One jaw of a timber grapple needs its backbone: a member that ties three lever plates to two curved tines, all by welding.

Measure along it from the middle plane of the jaw. The levers are 12.7 mm thick and fill 93.8 to 106.5, -35 to -47.7 and -93.8 to -106.5 mm. The tines are 15.88 mm thick, with inner faces at ±200.8 mm. All five must stand square and in their places before welding.

At stall it sees about 13 kNm of bending beside the outer levers, with up to 11 kNm of twist toward each tine. With the jaw shut, the frame comes within 66 mm of its axis. Weight counts, because it comes off the crane's payload. Quantity: 400 a year.

Bending and twist together suit a round tube, and the middle of a solid bar would add 20 kg for little strength. I take seamless S355 tube, 127 x 19.05 mm, which stays inside the 66 mm radius.

It is turned from both ends to 124 mm seats for the levers. Shoulders at 93.8 and -35 mm locate the far and middle levers; the near lever slides on the same seat and is placed by the jig. At the seat the section modulus is 137,700 mm³, so bending gives 94 MPa and the twist 40 MPa of shear.

The ends step down again to 118 mm spigots, 8 mm long. Each tine lies against the step, with the spigot half way through its thickness. That leaves a recess for a weld on the outside as well as a fillet inside. The overall length is 417.6 mm.

The model, in build123d:

```python
"""Outer cross tube."""

from build123d import *

SIDE_PLAY = 1.25  # on either side of a boss or an eye
HOOD_T = 12.7
CHEEK_Y = 160
BUSH_FLANGE_T = 2.5
BUSH_RECESS = 1.25
LEAD_IN = 1
BOSS_L = 57
BOSS_COLLAR_L = 6
LEVER_T = 12.7
OUTER_TUBE = (37, -129, 127, 19.05)
SEAT_STEP = 1.5  # they are turned true from both ends, up to shoulders for the far and the middle lever
SPIGOT_STEP, SPIGOT_L = 3, 8  # their ends stand half way through the tines, which lie on the shoulders
INNER_BOSS_Y = CHEEK_Y  # the collars of the inner jaw's bosses lie on the outside of the cheeks
OUTER_BOSS_Y = CHEEK_Y - HOOD_T  # those of the outer jaw's on the inside
BOSS_ROOM = BUSH_FLANGE_T - BUSH_RECESS + SIDE_PLAY  # from the end of a boss to the jaw
OUTER_TINE_Y = OUTER_BOSS_Y - BOSS_COLLAR_L + BOSS_L + BOSS_ROOM
LEVER_Y = INNER_BOSS_Y + BOSS_COLLAR_L - BOSS_L - BOSS_ROOM - LEVER_T  # inner faces of the far and near levers
MIDDLE_Y = -35  # far face of the middle levers


def half_section(*points):
    """A half section from (diameter, z)."""
    return [(d / 2, z) for d, z in points]


def tube_ends(d, half):
    """The near and the far end of a cross tube, as (diameter, z) from the end inward: the tine's spigot and the levers' seat."""
    seat_d = d - 2 * SEAT_STEP
    spigot = seat_d - 2 * SPIGOT_STEP
    steps = [(spigot - 2 * LEAD_IN, SPIGOT_L), (spigot, SPIGOT_L - LEAD_IN), (spigot, 0), (seat_d - 1, 0), (seat_d, -0.5)]
    return [[(a, way * (half + z)) for a, z in steps] + [(seat_d, y), (d, y)] for way, y in ((-1, MIDDLE_Y), (1, LEVER_Y))]


tube = OUTER_TUBE
half = OUTER_TINE_Y

d, wall = tube[2:]
near, far = tube_ends(d, half)
with BuildPart() as piece:
    with BuildSketch(Plane.XZ):
        Polygon(*half_section((d - 2 * wall, -half - SPIGOT_L), *near, *reversed(far), (d - 2 * wall, half + SPIGOT_L)), align=None)
    revolve(axis=Axis.Z)

result = piece.part
```
